Job: the link between knuckle and second joint of the ring finger, in a child's cord-driven hand.

Datum: the knuckle pin, 3.6 mm in diameter, turned 2 degrees from square to the finger. It sits in a block 10 mm thick, in a slot 4.9 mm wide with 7.2 mm of free radius behind the pin. The block's front face is 5 mm ahead of the pin. The second joint's pin, 4.2 mm in diameter, lies 18.5 mm ahead. There the tip segment forks over the link with a 4.2 mm gap, and its end is 4.5 mm from the pin.

Both joints turn 90 degrees toward the palm, and the link must stop them at both ends. A 0.8 mm cord on the palm side closes them with up to 40 N; 10 mm of its travel is for the knuckle. A 1.5 mm elastic on the back opens them. The fingertip, 49 mm out, may be pushed back with 5 N. The neighbouring fingers leave 11 mm of width. Sand and sweat. 100 a year.

Ten millimetres of cord for 90 degrees sets the knuckle's lever: 10 / 1.57 = 6.4 mm. A round tongue within the block's 10 mm thickness would give less, so the tongue has a grooved heel of 4.2 mm radius, set 1.9 mm toward the palm. Its flanges reach 6.8 mm from the pin, inside the 7.2 mm available.

The link is PA12, powder printed on its side. The bores then stand upright, and finger loads run along the layers. The body is 10 mm wide. The tongues are 4.4 mm thick at the knuckle and 3.6 mm at the front, which leaves 0.25 and 0.3 mm a side. The pin holes have 0.5 mm of play, so they turn freely as printed.

Flat shoulders beside both tongues meet the block and the fork at straight and at a right angle. A 1.4 mm bar keeps the cord in its open groove. The elastic runs in a 2.1 mm channel under the back, which opens 3 mm from each pin to leave whole material round the bores.

The part in FreeCAD (millimetres):

```python
"""First segment."""

import math
import FreeCAD as App
import Part
from FreeCAD import Vector

CORD_HOLE, CHANNEL_D = 1.8, 2  # bores that sinter open: short and upright, long and lying
SLIDE_R = 3  # every edge that a pull cord slides over
FRAME_T = 10
FINGERS = {"index": (-9.4, 81, 4.5, 18.5, 0), "middle": (3, 79.3, 13.5, 21.5, 0), "ring": (14.8, 76, 19, 18.5, 0), "little": (25.4, 71.2, 28, 15.5, 5)}
SKEW = {"index": -3.5, "middle": 0, "ring": 2, "little": 6.5}
FINGER_W = 10
TONGUE_W = 3.6
TONGUE_R = 4
FORK_R = 4.5
JOINT_PLAY = 0.7
ROOT_W = 4.4
KNUCKLE_R = FRAME_T / 2
SHOULDER_W = 8.4
GROOVE_R, GROOVE_W, CHANNEL_Y, HEEL_END = 3.2, 2, 3.1, 2
RIDGE_END, MOUTH_FLOOR = 3, 2  # the elastic's channel opens so far from each pin, and its floor runs on to the groove
CAM = (1.9, -0.9)
CAM_R = 4.2
CAM_FLANGE = 0.5
TIE_T, TIE_Z, TIE_SPAN, FLOOR_Y = 1.4, 8, 10.5, 1.8  # a tie bar holds the cord in the link's open groove
PIN_HOLE = 4.1
SNAP_HOLE = 4.7


def tie_bar(name):
    """y, z of the centre of a tie bar's round face."""
    return FRAME_T / 2 - TIE_T + SLIDE_R, max(TIE_Z, FINGERS[name][3] - TIE_SPAN)


def polar(radius, angle, centre=(0, 0)):
    return centre[0] + radius * math.cos(math.radians(angle)), centre[1] + radius * math.sin(math.radians(angle))


def plate(points, width):
    """A plate with a y, z outline, centred on x = 0."""
    corners = [Vector(-width / 2, y, z) for y, z in points]
    return Part.Face(Part.makePolygon(corners + corners[:1])).extrude(Vector(width, 0, 0))


def rod(radius, width, centre=(0, 0), seam=1):
    """A cylinder along x, centred on x = 0, with its seam at the top (1) or the bottom (-1)."""
    return Part.makeCylinder(radius, width, Vector(-seam * width / 2, centre[0], centre[1]), Vector(seam, 0, 0))


name = "ring"

length, back, tie = FINGERS[name][3], -FRAME_T / 2, tie_bar(name)
hinge = (Vector(0, 0, 0), Vector(0, 1, 0), -SKEW[name])
front, joint = length - FORK_R, (0, length)

shoulder = KNUCKLE_R - JOINT_PLAY
inset, drop = (FINGER_W - SHOULDER_W) / 2, front - shoulder
flank_r = (inset ** 2 + drop ** 2) / (2 * inset)
mid_x, mid_z = polar(flank_r, -math.degrees(math.asin(drop / flank_r)) / 2, (FINGER_W / 2 - flank_r, front))
top_right, top_left = Vector(FINGER_W / 2, back, front), Vector(-FINGER_W / 2, back, front)
low_right, low_left = Vector(SHOULDER_W / 2, back, shoulder), Vector(-SHOULDER_W / 2, back, shoulder)
outline = Part.Wire([
    Part.LineSegment(top_left, top_right).toShape(),
    Part.Arc(top_right, Vector(mid_x, back, mid_z), low_right).toShape(),
    Part.LineSegment(low_right, low_left).toShape(),
    Part.Arc(low_left, Vector(-mid_x, back, mid_z), top_left).toShape(),
])
segment = Part.Face(outline).extrude(Vector(0, FRAME_T, 0))
segment = segment.makeFillet(1.4, [e for e in segment.Edges if isinstance(e.Curve, Part.Circle)])
below = Part.makeBox(40, 40, 20, Vector(-20, -20, KNUCKLE_R - 20)).rotated(*hinge)
segment = segment.cut(below)
segment = segment.cut(rod(KNUCKLE_R + JOINT_PLAY, 2 * FINGER_W, seam=-1).rotated(*hinge))
segment = segment.cut(rod(FORK_R + JOINT_PLAY, 2 * FINGER_W, joint))

# the knuckle's tongue, with its heel
root = plate([(back, -1.5), (-3, -2.4), polar(CAM_R + CAM_FLANGE, 20, CAM), (-back, KNUCKLE_R), (-back, TIE_Z), (back, TIE_Z)], ROOT_W)
root = root.fuse([rod(TONGUE_R, ROOT_W), rod(CAM_R + CAM_FLANGE, ROOT_W, CAM)]).removeSplitter()
segment = segment.fuse(root.rotated(*hinge)).removeSplitter()

# the second joint's tongue
tongue = plate([(back, TIE_Z), (TONGUE_R, TIE_Z), (TONGUE_R, length), (-3, length + 2.4), (back, length + 1.5)], TONGUE_W)
tongue = tongue.fuse(rod(TONGUE_R, TONGUE_W, joint, seam=-1)).removeSplitter()
segment = segment.fuse(tongue).removeSplitter()

# one groove round the heel for the cord, and over the pin for the elastic
groove = plate([(-FRAME_T, -FRAME_T), (FRAME_T, -FRAME_T), (FRAME_T, HEEL_END), (-MOUTH_FLOOR, HEEL_END), (-MOUTH_FLOOR, RIDGE_END), (-FRAME_T, RIDGE_END)], GROOVE_W)
groove = groove.cut(rod(GROOVE_R, FINGER_W)).cut(rod(CAM_R, FINGER_W, CAM))
segment = segment.cut(groove.rotated(*hinge))

# it runs on under the tie bar and round the second tongue; the cord lifts out of it as the finger bends
ridge_end, end = length - RIDGE_END, length + FRAME_T
groove = plate([(CAM[0] + CAM_R, 0), (FRAME_T, 0), (FRAME_T, end), (-FRAME_T, end), (-FRAME_T, ridge_end), (-MOUTH_FLOOR, ridge_end), (-MOUTH_FLOOR, length),
                (GROOVE_R - 0.1, length), (GROOVE_R - 0.1, front), (FLOOR_Y, tie[1] + 1), (FLOOR_Y, TIE_Z - 1)], CORD_HOLE)
groove = groove.cut(rod(GROOVE_R, FINGER_W, joint, seam=-1)).cut(rod(SLIDE_R, FINGER_W, tie))
segment = segment.cut(groove)

# the elastic runs under the back
channel_l = length - 2 * RIDGE_END + 0.4
segment = segment.cut(Part.makeCylinder(CHANNEL_D / 2 + 0.05, channel_l, Vector(0, -CHANNEL_Y, (length - channel_l) / 2)))

segment = segment.cut(rod(PIN_HOLE / 2, FINGER_W).rotated(*hinge))
segment = segment.cut(rod(SNAP_HOLE / 2, FINGER_W, joint))

result = segment.removeSplitter()
Part.show(result)
```
